Seal wanted between a moulded electronics cover and the flat deck plate of a crop-spraying drone.

- The cover's rim is 192 × 92 mm outside, with 9 mm corner radii and 2.5 mm walls. The cover is moulded in ASA and is 27 mm high.
- When the cover is screwed down, hard stops hold the rim 1.6 mm above the plate.
- In three places the wall gives way to rubber cable seals, 6 mm thick, which stand on this part. Their outer faces lie 1 mm outside the rim.
- The cover's feet, 8 mm across, stand at ±82 and ±52.5 mm from its centre and must touch bare plate.
- The seal is glued to the plate, and stays there when the cover comes off.
- Farm chemicals, washing and sun-warmed air; the cover is opened now and then for repairs.
- 1,000 a year.

A flat ring is enough, since rim and plate are both flat. I cut it from 2.5 mm closed-cell EPDM foam, which stands water and weather. Solid EPDM sheet, 2 mm thick, would be squeezed by a fifth in the 1.6 mm gap, or 0.4 mm. Four small screws can bear that, but the cover can't: solid rubber pushes back with about 3 N on each mm of wall, and the screws on a long side are 164 mm apart. Midway between them the rim would bow up by some 0.3 mm, and water could pass. Foam is soft enough, but its sheet can come 0.4 mm too thin, which would use up the whole squeeze of a 2 mm one. The gap squeezes the 2.5 mm foam by 0.9 mm, a good third. That pushes with about 0.2 N per mm, which lifts the rim by 0.1 mm at most. So even the thinnest sheet keeps a squeeze of 0.4 mm.

The cable seals set the width, not the thin wall. They are 6 mm thick, so the strip is 6 mm wide and lies exactly under them, from 1 mm outside the rim to 5 mm inside. That gives an outline of 194 × 94 mm round a window of 182 × 82 mm. The feet stay clear of it by 1.5 mm, so no rubber gets under the stops. A steel-rule die makes the whole shape in one stroke and costs little.

CAD program (CadQuery, mm):

```python
"""Hood gasket."""

import cadquery as cq

HOOD_SIZE = (192, 92, 27)
HOOD_R = 9
FLAT_SEAL_T = 2.5  # closed-cell EPDM foam, squeezed to 1.6 under the rim
GLAND_T = 6


def oblong(inset, thickness=FLAT_SEAL_T):
    """The hood's plan with each side moved inward, as a plate."""
    return (
        cq.Workplane("XY")
        .rect(HOOD_SIZE[0] - 2 * inset, HOOD_SIZE[1] - 2 * inset)
        .extrude(thickness)
        .edges("|Z")
        .fillet(HOOD_R - inset)
    )


result = oblong(-1).cut(oblong(GLAND_T - 1))
```
